A grab's jaw turns on a 60 mm pin held in a fork with an 84 mm gap. The boss sits in a 90.3 mm hole in the jaw's 30 mm tine plate and houses two flanged bushes. It stands out of the plate by 42.5 mm on one side and 0.5 mm on the other. Each bush is 30 mm long with a 5 mm wall, and its flange is 88 mm across and 2 mm thick. On each side there must also be room for a 3 mm shim and 0.5 mm of float. The pin loads the boss with up to 135 kN. Grease has to reach the space between the bushes through an M8 × 1 nipple with a 5.5 mm thread. It runs in grit; 240 a year.

The fork sets the length: 84 less twice 5.5 mm for flange, shim and float leaves 73 mm. The bore is 70 mm for the bushes, and 90 mm outside fits the tine's hole and backs the whole bush flange. That leaves a 10 mm wall.

The bushes carry the load, nearly all of it on the one within the plate, at up to 135,000 / (30 × 60) = 75 MPa. That is far below the yield of S355, so the boss itself can be of this weldable steel, turned from bar. Its bore is finished after welding, in line with the boss opposite.

Thirteen millimetres stay free between the bushes as a grease room. The nipple's hole enters there, 33 mm from the end that stands out farther. An 18 mm recess, 3 mm deep, gives the nipple a flat seat and leaves 7 mm of wall for its thread. It ends 42 mm from that end, 0.5 mm short of the tine; with the hole midway between the bushes it would run into the plate.

CAD program (CadQuery, mm):

```python
"""Pivot boss. The origin is its middle, and z runs along the bore; the end that stands farther out of the tine is at the bottom."""

import cadquery as cq

PLATE = 15                          # thickness of the fork's two plates
CHEEK_Y = 301                       # outer face of the fork's outer plate, from the grab's middle
WALL_Y = 187                        # inner face of the fork's inner plate, from the grab's middle
MAIN_D = 60
MAIN_FLOAT = 0.5
SHIM_T = 3
LEAD_IN = 1
EYE_D = 90                          # the boss's outside diameter
BUSH_WALL = 5
MAIN_BUSH = (MAIN_D, 30, 88, 2)     # bore, length in its seat, flange diameter and thickness
NIPPLE_D = 8
RECESS_D = 18
BOSS_RECESS = 3
BOSS_NIPPLE_AT = 33
CHEEK_IN = CHEEK_Y - PLATE
WALL_OUT = WALL_Y + PLATE
BOSS_Y = WALL_OUT + SHIM_T + MAIN_FLOAT + MAIN_BUSH[3]
BOSS_L = CHEEK_IN - WALL_OUT - 2 * (BOSS_Y - WALL_OUT)


def half_section(points):
    """A turned piece's section from (diameter, z) points."""
    return cq.Workplane("XZ").polyline([(d / 2, z) for d, z in points]).close()


def sleeve_profile(bore, length):
    c, half = LEAD_IN, length / 2
    return [(bore, c - half), (bore + 2 * c, -half), (EYE_D - 2 * c, -half), (EYE_D, c - half), (EYE_D, half - c), (EYE_D - 2 * c, half), (bore + 2 * c, half), (bore, half - c)]


pin_d = MAIN_D
length = BOSS_L
nipple_z = BOSS_NIPPLE_AT - BOSS_L / 2
recess = BOSS_RECESS

piece = half_section(sleeve_profile(pin_d + 2 * BUSH_WALL, length)).revolve(360, (0, 0, 0), (0, 1, 0))
nipple_recess = (
    cq.Workplane("YZ", origin=(EYE_D / 2 - recess, 0, nipple_z))
    .circle(RECESS_D / 2)
    .extrude(2 * recess)
)
nipple_hole = (
    cq.Workplane("YZ", origin=(0, 0, nipple_z))
    .circle(NIPPLE_D / 2)
    .extrude(EYE_D / 2)
)

result = piece.cut(nipple_recess).cut(nipple_hole)
```
